We need the floor piece that ties the robot's column to the base frame of a palletizing cell; 300 a year, indoors. Datum: its centre, x across, y to the rear.

It rests on two steel tubes, 100 wide, centred at x = ±265, with M10 nuts in their tops at y = −450, −30 and 470. Cross tubes of the same height close the frame and leave 1,036 clear in y. Pallets begin at x = ±372.

On top stand:
- the column's foot, 305 square, held by M12 screws on a 250 square about (0, −83);
- a 24 kg supply case, held by M8 screws on 400 x 250 about (20, 300).

The column brings an overturning moment of up to about 1,500 N m, from any side: 840 is the peak torque of the arm's shoulder, and the rest comes from the sideways push of the loaded arm as it swings, about 550 N at 1.18 m above the plate. Steel blocks for the cabinet's walls get welded on. A sensor cable in a grommet for a 12 hole passes down at (±328, −400), just outside each tube.

The piece is a flat plate with holes, so it is laser cut from S235, which also takes the welded blocks. Its threads are tapped in a jig.

The moment decides the thickness. Halfway between the tubes, each side carries 750 N m over about the foot's 305 width: 750,000 / (305 x 15² / 6) = 66 MPa, against a yield of 235. A 10 mm plate would see 148 MPa and bend over three times as far. At 15 mm the M12 threads are also 1.25 diameters long, so the column needs no nuts from below.

Length is 1,030, which leaves 3 to each cross tube. Width is 700: the cable holes end at x = 334, so 16 mm of plate remains outside them, and 22 stays free to the pallets. The six M10 holes are 11 across and countersunk to 23. Corners are R10.

CAD program (CadQuery, mm):

```python
"""Deck."""

import cadquery as cq

ARM_Y = -83
MAIN_X = 265
DECK = (700, 1030, 15)
DECK_SCREWS_Y = (-450, -30, 470)
COLUMN_BOLTS = 250
SUPPLY_XY = (20, 300)
SUPPLY_SCREWS = (400, 250)
BAY_HOLE = (328, -400)
BAY_HOLE_D = 12
CLEAR = {10: 11}

DECK_SCREWS = [(x, y) for x in (-MAIN_X, MAIN_X) for y in DECK_SCREWS_Y]
BAY_HOLES = [(x, BAY_HOLE[1]) for x in (-BAY_HOLE[0], BAY_HOLE[0])]

result = (
    cq.Workplane("XY")
    .box(*DECK, centered=(True, True, False))
    .edges("|Z")
    .fillet(10)
    # countersunk M10 deck screws
    .faces(">Z")
    .workplane(origin=(0, 0, 0))
    .pushPoints(DECK_SCREWS)
    .cskHole(CLEAR[10], 23, 90)
    # M12 column bolts, tapped through
    .faces(">Z")
    .workplane(origin=(0, ARM_Y, 0))
    .rarray(COLUMN_BOLTS, COLUMN_BOLTS, 2, 2)
    .hole(12)
    # M8 supply screws, tapped through
    .faces(">Z")
    .workplane(origin=(*SUPPLY_XY, 0))
    .rarray(*SUPPLY_SCREWS, 2, 2)
    .hole(8)
    # bay holes
    .faces(">Z")
    .workplane(origin=(0, 0, 0))
    .pushPoints(BAY_HOLES)
    .hole(BAY_HOLE_D)
)
```
